- Returns the main belt at the far end of a linear axis.
- Belt: 5M, 30 wide, 480 N in each strand, up to 4 m/s. 20,000 km before overhaul.
- The upper strand's tooth side must run 56.35 above the base's underside.
- It turns on a fixed 10 mm axle between two cheeks 38 apart; the axle's height follows the pulley.
- The yoke's floor is at height 16. A guide passes above at height 59.
- Separate steel rings, 1 thick, keep the belt on. Their rims must stand about 2 over the tooth tips.
- Dusty hall, but under a cover. 300 a year.

Life settles the bearings, and the bearings settle the pulley. Two sealed 6000 bearings share 960 N, 480 N each, and last about 100,000 km. They are 26 mm across. A 20-tooth pulley has a 26.4 mm root, which leaves only 0.2 mm of wall. With 24 teeth the root is 32.7 mm and the wall 3.4 mm. The axle then lies at height 37.8, and the rings, 41 mm across, clear the yoke's floor by 1.3 mm and the guide above by 0.7 mm.

It is turned from stock 24-tooth bar in 6061 and hard anodised against belt wear. The toothed face is 32 mm for the 30 mm belt.

Each end has a 25.98 mm seat for a pressed-in outer ring, stopped by a 22 mm bore between them. Outside, 31.1 mm shoulders carry the side rings, and their edges are staked over to hold them.

The model, in FreeCAD:

```python
"""Idler. z runs along its axle, from the middle of the toothed face; in place the axle lies level, 37.8 above the base's underside."""

import math
import FreeCAD as App
import Part
from FreeCAD import Vector


def both(size, about=0):
    return (about - size, about + size)


EDGE = 0.3
BELT_PITCH = 5
PITCH_LINE = 0.57
IDLER_TEETH = 24
GROOVE_DEPTH, GROOVE_R, GROOVE_FLAT, GROOVE_FLARE, TIP_R = 2.16, 1.5, 0.1, 6, 0.48  # the round 5M groove of stock pulley bar
FLANGE_T = 1
FLANGE_SEAT = 3
STAKE_W, STAKE_T = 0.5, 0.5
IDLER_FACE = 32


def tip_d(teeth):
    return teeth * BELT_PITCH / math.pi - 2 * PITCH_LINE


def seat_d(teeth):
    return round(tip_d(teeth) - 2 * FLANGE_SEAT, 1)


IDLER_BORE = 22
IDLER_SEAT_D = 25.98
IDLER_SEAT_Y = 8


def bore(d, depth, level, lead_in=0):
    """A round hole into a face, with a lead-in if given."""
    tool = Part.makeCylinder(d / 2, depth, Vector(0, 0, level - depth))
    if lead_in:
        tool = tool.fuse(Part.makeCone(d / 2, d / 2 + lead_in, lead_in, Vector(0, 0, level - lead_in)))
    return tool


def pulley_section(teeth, turn=0):
    """The corners of 5M pulley bar; one groove lies at that angle from +x."""
    tip, flare, half_pitch = tip_d(teeth) / 2, math.radians(GROOVE_FLARE), math.pi / teeth
    root, root_half = tip - GROOVE_DEPTH, GROOVE_FLAT / 2 + GROOVE_R * math.tan(math.pi / 4 - flare / 2)
    flank = (tip - root * math.cos(half_pitch) - root_half * math.sin(half_pitch)) / math.cos(half_pitch - flare)
    side = [(root, root_half, GROOVE_R), (root + flank * math.cos(flare), root_half + flank * math.sin(flare), TIP_R)]
    groove = [(u, -v, radius) for u, v, radius in reversed(side)] + side
    angles = [math.radians(turn) + 2 * k * half_pitch for k in range(teeth)]
    return [(u * math.cos(a) - v * math.sin(a), u * math.sin(a) + v * math.cos(a), radius) for a in angles for u, v, radius in groove]


def rounded_polygon(corners, z):
    """A closed wire at height z through corners (x, y, radius), each rounded to its radius."""
    points = [Vector(x, y, z) for x, y, radius in corners]
    arcs = []
    for i, p in enumerate(points):
        radius = corners[i][2]
        back = (points[i - 1] - p).normalize()
        ahead = (points[(i + 1) % len(points)] - p).normalize()
        half = back.getAngle(ahead) / 2
        setback = radius / math.tan(half)
        middle = p + (back + ahead).normalize() * (radius / math.sin(half) - radius)
        arcs.append((p + back * setback, middle, p + ahead * setback))
    edges = []
    for i, (start, middle, end) in enumerate(arcs):
        edges.append(Part.Arc(start, middle, end).toShape())
        edges.append(Part.LineSegment(end, arcs[(i + 1) % len(arcs)][0]).toShape())
    return Part.Wire(edges)


def pulley_bar(teeth, length, turn=0):
    corners = pulley_section(teeth, turn)
    return Part.Face(rounded_polygon(corners, -length / 2)).extrude(Vector(0, 0, length))


def flanged_wheel(teeth, face, stake_l=None):
    """A pulley's body, its seats staked over the flanges, or with stake_l still plain and so much longer than the flanges need."""
    length = face + 2 * (FLANGE_T + (stake_l or 0))
    parts = [Part.makeCylinder(seat_d(teeth) / 2, length, Vector(0, 0, -length / 2))]
    if not stake_l:
        for z in both(face / 2 + FLANGE_T + STAKE_T / 2):
            parts.append(Part.makeCylinder(seat_d(teeth) / 2 + STAKE_W, STAKE_T, Vector(0, 0, z - STAKE_T / 2)))
    return pulley_bar(teeth, face).multiFuse(parts).removeSplitter()


stake_l = None

end = IDLER_FACE / 2 + FLANGE_T + (stake_l or STAKE_T)
idler = flanged_wheel(IDLER_TEETH, IDLER_FACE, stake_l)
for angle in (0, 180):
    for tool in (bore(IDLER_SEAT_D, end - IDLER_SEAT_Y, end, EDGE), bore(IDLER_BORE, end, end)):
        idler = idler.cut(tool.rotated(Vector(0, 0, 0), Vector(1, 0, 0), angle))

result = idler.removeSplitter()
Part.show(result)
```
